A wall is needed between the greased gear and the dry motor of a robot joint. It also carries the motor shaft's front bearing. Positions are mm from the output face.

- The gear's fixed ring, 110 mm across, ends at 53. Its face holds an O-ring of 84.5 mm bore and 1.5 mm cord.
- The housing has a 110 mm H7 bore and a shoulder at 58. Eight M5 screws on a 100 mm circle run from the gear into it.
- The gear's turning hub ends at 48; around it there is room 69 mm across.
- Shaft seal: 25 × 32 × 4, at 49 to 53.
- Bearing: 25 × 37 × 7, at 54 to 61. It takes gear thrust both ways.
- A retaining ring 27.4 mm across turns just ahead of the bearing.
- Motor windings, 61 mm inside, begin at 59; the magnets begin at 63.
- The motor's air gap is 0.5 mm.
- 200 a year, two per robot.

Everything here is round and must be concentric, so I turn it from 6061-T6 bar and drill the eight 5.5 mm holes on the mill.

The disc is 5 mm thick and fills the space between gear and housing shoulder, where the long screws clamp it. Its rim is turned to 109.97 mm. That fit centres the bearing, and with it the rotor in its 0.5 mm air gap. The flat front face closes the O-ring's groove.

Seal and bearing together are longer than the disc is thick, so each gets a short collar. The front one is 37 mm across and reaches to 49, 1 mm short of the turning hub. The rear one is 41 mm across and reaches to 61, inside the windings and 2 mm short of the magnets.

The seal's 32 mm bore runs on to the bearing. That leaves a 2.5 mm shoulder for the bearing's outer ring and lets the retaining ring turn freely. The outer ring is bonded in its seat, so it also holds thrust away from the shoulder.

The model, in CadQuery:

```python
"""Motor flange 32."""

import cadquery as cq

SLIP = 0.03
LEAD = 0.5
CLEARANCE = {3: 3.4, 4: 4.5, 5: 5.5, 6: 6.6, 8: 9}

gear_d = 110  # strain wave gear
gear_l = 53
gear_pcd = 100
gear_m = 5
flange_t = 5  # motor flange
front_d = 37  # front rotor bearing
front_w = 7
seal_d = 32
seal_w = 4

flange_z = gear_l + flange_t
front_z = gear_l + 1

RING_SCREWS = 8

hub, nose, end = front_d + 4, gear_l - seal_w, front_z + front_w
flange_r = (gear_d - SLIP) / 2
seal_r = seal_d / 2
bearing_r = (front_d + SLIP) / 2

profile = [
    (seal_r, nose + 0.3),
    (seal_r + 0.3, nose),
    (seal_r + 2.5, nose),
    (seal_r + 2.5, gear_l),
    (flange_r, gear_l),
    (flange_r, flange_z - LEAD),
    (flange_r - LEAD, flange_z),
    (hub / 2, flange_z),
    (hub / 2, end),
    (bearing_r + 0.3, end),
    (bearing_r, end - 0.3),
    (bearing_r, front_z),
    (seal_r, front_z),
]
body = cq.Workplane("XZ").polyline(profile).close().revolve(360, (0, 0, 0), (0, 1, 0))

screw_holes = (
    cq.Workplane("XY")
    .workplane(offset=gear_l - 1)
    .polarArray(gear_pcd / 2, 22.5, 360, RING_SCREWS)
    .circle(CLEARANCE[gear_m] / 2)
    .extrude(flange_t + 2)
)

result = body.cut(screw_holes)
```
